On a sprayer, each pump hangs from a pipe fitting by a screwed union. This part connects the two. Measure from the end of the fitting's port.

- A flat rubber washer, 39.6 outside and 30 inside, is squeezed to 1.7 thick on the port's end.
- The union nut turns freely. Its thread, M40 x 2, leaves 37.8 clear inside. Its lip is 3 thick, has a 30.6 hole, and presses from 4.7 outward.
- The pump's face lies at 11. Its inlet is a G3/4 thread, 13 deep, sealed with PTFE tape.
- Each pump draws 6.5 L/min of pesticide.
- The pump's weight in a 5 g jolt is 14 N, acting 45 beyond its face.
- The nut must go on before the pump.
- 800 a year.

Everything here but one slot is round and there is one outside thread, so turning from acetal rod, with one milling cut, gives the part without a mould, which 800 a year would hardly repay.

A flange, 37.5 mm across to enter the nut's thread and 3 mm thick, presses the washer on one side and takes the nut's lip on the other. The 30 mm neck lets the nut turn with 0.3 mm all round. The thread is smaller than the neck, so the nut slips on from the pump's end.

The neck's shoulder stops against the pump's face at 11 mm, and a 12 mm end, 9 mm of it G3/4 thread, enters the 13 mm inlet. A relief 3 mm wide lets the thread run out before the shoulder. A G thread is parallel and doesn't seal by itself, so PTFE tape is wound on it.

The bore is 18 mm, so 6.5 L/min flows at only 0.43 m/s. The relief is the weakest section, 23.6 mm outside: 14 N × 45 mm over 854 mm³ is 0.7 MPa, far below what acetal bears.

Without a slot, nothing would hold the tail while it is screwed tight into the pump: the flange lies at least 9 mm inside the nut, and the bore is plain. So a slot for a flat key is milled across the flange's face, 5 mm wide, 3 mm deep and 28 mm long, which stays within the washer's 30 mm hole. The cutter leaves its ends round, so the key is 23 mm wide.

CAD program (build123d, mm):

```python
"""Pump tail."""

from build123d import *

G34 = 26.44
UNION_WASHER = 1.7
UNION_FLANGE = (37.5, 3)
UNION_NECK = 30
UNION_GAP = 11  # end of the fitting's port to the pump's face
LOW = (Align.CENTER, Align.CENTER, Align.MIN)
Z = Vector(0, 0, 1)


def pad(at, way, d, length, d_end=None, mode=Mode.ADD):
    """A round boss from a point along a way; tapered if d_end is given."""
    with Locations(Plane(origin=Vector(at), z_dir=Vector(way))):
        if d_end:
            Cone(d / 2, d_end / 2, length, align=LOW, mode=mode)
        else:
            Cylinder(d / 2, length, align=LOW, mode=mode)


def bore(at, way, d, depth, d_end=None):
    pad(at, way, d, depth, d_end, Mode.SUBTRACT)


def outline(points):
    """A sketch through corners (x, y) or (x, y, radius)."""
    with BuildSketch() as sketch:
        with BuildLine():
            Polyline([p[:2] for p in points], close=True)
        make_face()
        for p in points:
            if len(p) > 2:
                fillet(sketch.vertices().sort_by_distance((*p[:2], 0))[0], p[2])
    return sketch.sketch


def turned(profile, mode=Mode.ADD):
    """Revolves corners (radius, z) about Z."""
    revolve(Plane.XZ * outline(profile), Axis.Z, mode=mode)


UNION_SEAT = UNION_WASHER + UNION_FLANGE[1]
TAIL_BORE = 18
TAIL_THREAD = 12
TAIL_RELIEF = (23.6, 3)
KEY_SLOT = (28, 5, 3)  # length, width, depth; it stays within the washer's hole


def tail_profile(pilot_d, pilot):
    """A union tail: flange, neck, and a pilot or thread beyond the shoulder."""
    flange, neck, r, end = UNION_FLANGE[0] / 2, UNION_NECK / 2, pilot_d / 2, UNION_GAP + pilot
    return [(TAIL_BORE / 2, UNION_WASHER), (flange, UNION_WASHER), (flange, UNION_SEAT), (neck, UNION_SEAT), (neck, UNION_GAP), (r, UNION_GAP), (r, end - 1), (r - 1, end), (TAIL_BORE / 2, end)]


with BuildPart() as tail:
    turned(tail_profile(G34, TAIL_THREAD))
    with Locations((0, 0, UNION_GAP)):  # thread relief
        Cylinder(G34 / 2, TAIL_RELIEF[1], align=LOW, mode=Mode.SUBTRACT)
        Cylinder(TAIL_RELIEF[0] / 2, TAIL_RELIEF[1], align=LOW)
    bore((0, 0, 0), Z, TAIL_BORE, 30)
    with BuildSketch(Plane.XY.offset(UNION_WASHER)):  # a flat key holds the tail here while it is screwed into the pump
        SlotOverall(*KEY_SLOT[:2])
    extrude(amount=KEY_SLOT[2], mode=Mode.SUBTRACT)

result = tail.part
```
